A talking toy records a child's voice through a small hole in the back of its head. The same shell carries a loudspeaker and passes on gear noise, so the microphone needs a soft mount.

Datum: the floor of the socket in the shell.
- Socket: 8 mm bore, 4 mm deep, with a 1.5 mm sound hole at the centre of its floor.
- Microphone: a can of 6 mm diameter and 2.7 mm height, its sound port facing the hole under a dust cloth 4.4 mm wide and 0.2 mm thick.
- Two wires leave from the can's back.
- No hard contact between can and shell, and no air path from inside the head to the port.
- Pushed together by hand, without glue.
- Quantity: 100,000 a year.

Rubber does both jobs, damping the shell's vibration and sealing the port from the speaker's side. The sleeve is a plain cup, pressed from a weighed charge.

Its outside is 8.2 mm for the 8 mm socket and its bore 5.8 mm for the 6 mm can. The 1.2 mm wall is squeezed into a 1 mm ring, about 17 %, which grips both without glue.

A 1 mm floor keeps the can off the shell. The hole in it is 2.1 mm, so it stays clear of the 1.5 mm sound hole even if the two are 0.3 mm out of line. The cloth presses into the floor round it. At 4 mm long the cup fills the socket and stands 0.3 mm past the can's back, leaving the solder pads open for the wires.

The model, in FreeCAD:

```python
"""Microphone sleeve."""

import FreeCAD as App
import Part
from FreeCAD import Vector

SLEEVE_D = 8
SLEEVE_L = 4
SLEEVE_FLOOR = 1
MIC_HOLE_D = 1.5
ELECTRET_MIC_D = 6  # diameter of the can

# a little larger than its socket, and smaller than the capsule
sleeve = Part.makeCylinder(SLEEVE_D / 2 + 0.1, SLEEVE_L)
sleeve = sleeve.cut(Part.makeCylinder(ELECTRET_MIC_D / 2 - 0.1, SLEEVE_L, Vector(0, 0, SLEEVE_FLOOR)))
sleeve = sleeve.cut(Part.makeCylinder(MIC_HOLE_D / 2 + 0.3, SLEEVE_L + 2, Vector(0, 0, -1)))

result = sleeve
Part.show(result)
```
